This part forms the left side of a robot arm's shoulder. It joins bearing, boom and drive, whose faces toward it all lie in one plane. Datum: the shoulder's axis, x along the boom, y up, in mm.

- Bearing seat: 48 mm spigot, four M6 on a 60 circle at 45 degrees.
- Boom wall: M6 nuts at (94, 18), (128, 16), (130, -16); 6 mm pins at (76, 20), (144, 21), (144, -22), (114, -22). Up to 120 Nm passes here.
- Gearbox bracket: M4 threads at x -148.1 and -134.1, y 4.3 and 28.3, pulled with 2.2 kN. A key must reach screws behind (-69.1, -1.7) and (-115.1, -1.7).
- Tie bar: M5 at (-140, -23).
- A cover lies flat on the outside. Its M4 screws hold at (-78, -26), (-75, 6), (-178, 8), (-146, -8).
- Behind it a chain runs at 61 mm radius, and must be covered below the axis.
- Outdoors; five a year.

Everything here lies in one plane, so a flat plate does it: 4 mm 6061, laser cut, with the pin holes drilled to size. It runs from 186 mm behind the axis to 156 mm ahead, and is 74 mm high along the boom. A round lobe of 63 mm radius below the axis covers the chain.

The pins carry the torque, since screws in clearance holes would slip first. The pin farthest from the group's middle takes about 120 Nm × 48 / 4,930 mm² = 1,170 N. On 6 × 4 mm of plate that is 49 MPa.

The bracket's four holes are countersunk so that the cover lies flat. The cover's M4 threads are tapped straight into the plate. Two 10 mm holes let the key reach the screws behind. The edges are broken by hand before powder coating.

CAD program (CadQuery, mm):

```python
"""Cheek."""

import math
import cadquery as cq

SIDES = (1, -1)  # the two signs, for places on either side of a middle
BOLT_SQUARE = 46  # the screws of the shoulder's gearmotor
LIFT_TILT = 13
BRACKET_KEY_HOLE = 10
BRACKET_BLOCK_AT = (-49, 5)
BRACKET_PITCH = (14, 24)
BOOM_HALF = 37
CHEEK_T, CHEEK_ENDS, CHEEK_LOBE = 4, (-186, 156), 63
TAIL_SCREWS = ((-78, -26), (-75, 6), (-178, 8))
STAY_SCREW = (-146, -8)
CHEEK_SCREWS = ((94, 18), (128, 16), (130, -16))
CHEEK_PINS, CHEEK_PIN = ((76, 20), (144, 21), (144, -22), (114, -22)), (6, 10)  # they take the shoulder's torque into the boom
TAIL_BAR_AT = (-140, -23)
SEAT_SPIGOT, SEAT_PCD = 48, 60
CLEAR = {3: 3.4, 4: 4.5, 5: 5.5, 6: 6.6, 8: 9}
SMALL_COUNTERSINK = 8.96
CHAIN_PITCH = 12.7
LIFT_SMALL, LIFT_LARGE, LIFT_LINKS = 9, 27, 34


def square(x, y=None):
    """The corners of a rectangle about the origin."""
    return tuple((a * x / 2, b * (y or x) / 2) for a in SIDES for b in SIDES)


def sin(a):
    return math.sin(math.radians(a))


def cos(a):
    return math.cos(math.radians(a))


def ring(pcd, count, start=45):
    return [(pcd / 2 * cos(start + k * 360 / count), pcd / 2 * sin(start + k * 360 / count)) for k in range(count)]


def pitch_r(pitch, teeth):
    return pitch / 2 / sin(180 / teeth)


def centres(pitch, small, large, links):
    """The distance between two sprockets at which their chain closes."""
    step, c = pitch_r(pitch, large) - pitch_r(pitch, small), links * pitch / 2
    for _ in range(30):
        a = math.asin(step / c)
        c = (links - (small + large) / 2 - (large - small) * a / math.pi) * pitch / 2 / math.cos(a)
    return c


LIFT_CENTRES = centres(CHAIN_PITCH, LIFT_SMALL, LIFT_LARGE, LIFT_LINKS)
LIFT_AT = (-LIFT_CENTRES * cos(LIFT_TILT), LIFT_CENTRES * sin(LIFT_TILT))
BRACKET_TAPS = [(BRACKET_BLOCK_AT[0] + x, BRACKET_BLOCK_AT[1] + y) for x, y in square(*BRACKET_PITCH)]
BRACKET_SCREWS = [(x, y) for x, y in square(BOLT_SQUARE) if x < 0 or y > 0]  # the chain's upper strand runs over the fourth hole


def make_cheek():
    """The left cheek carries the gearmotor's bracket, and has a round lobe that covers the chain."""
    (rear, front), (x, y) = CHEEK_ENDS, LIFT_AT
    sunk = [(x + a, y - b) for a, b in BRACKET_TAPS]
    lobe = (
        cq.Workplane("XY")
        .moveTo(-CHEEK_LOBE, 0)
        .threePointArc((0, -CHEEK_LOBE), (CHEEK_LOBE, 0))
        .close()
        .extrude(CHEEK_T)
    )
    plate = (
        cq.Workplane("XY")
        .polyline([(front, BOOM_HALF), (rear, BOOM_HALF), (rear, -14), (TAIL_BAR_AT[0], -30), (-110, -BOOM_HALF), (front, -BOOM_HALF)])
        .close()
        .extrude(CHEEK_T)
        .edges("|Z except (<X or >X)")
        .fillet(20)
        .edges("|Z and (<X or >X)")
        .fillet(5)
        .union(lobe)
    )
    plate = (
        plate.faces(">Z")
        .workplane(origin=(0, 0, 0))
        .pushPoints([(0, 0)])
        .hole(SEAT_SPIGOT + 0.2)
        .pushPoints([*ring(SEAT_PCD, 4), *CHEEK_SCREWS])
        .hole(CLEAR[6])
        .pushPoints(CHEEK_PINS)
        .hole(CHEEK_PIN[0])
        .pushPoints([TAIL_BAR_AT])
        .hole(CLEAR[5])
        .pushPoints([*TAIL_SCREWS, STAY_SCREW])
        .hole(4)
        .pushPoints([(x + a, y - b) for a, b in BRACKET_SCREWS if b > 0])
        .hole(BRACKET_KEY_HOLE)
    )
    # seen from below, y runs the other way
    return (
        plate.faces("<Z")
        .workplane(origin=(0, 0, 0))
        .pushPoints([(px, -py) for px, py in sunk])
        .cskHole(CLEAR[4], SMALL_COUNTERSINK, 90)
    )


result = make_cheek()
```
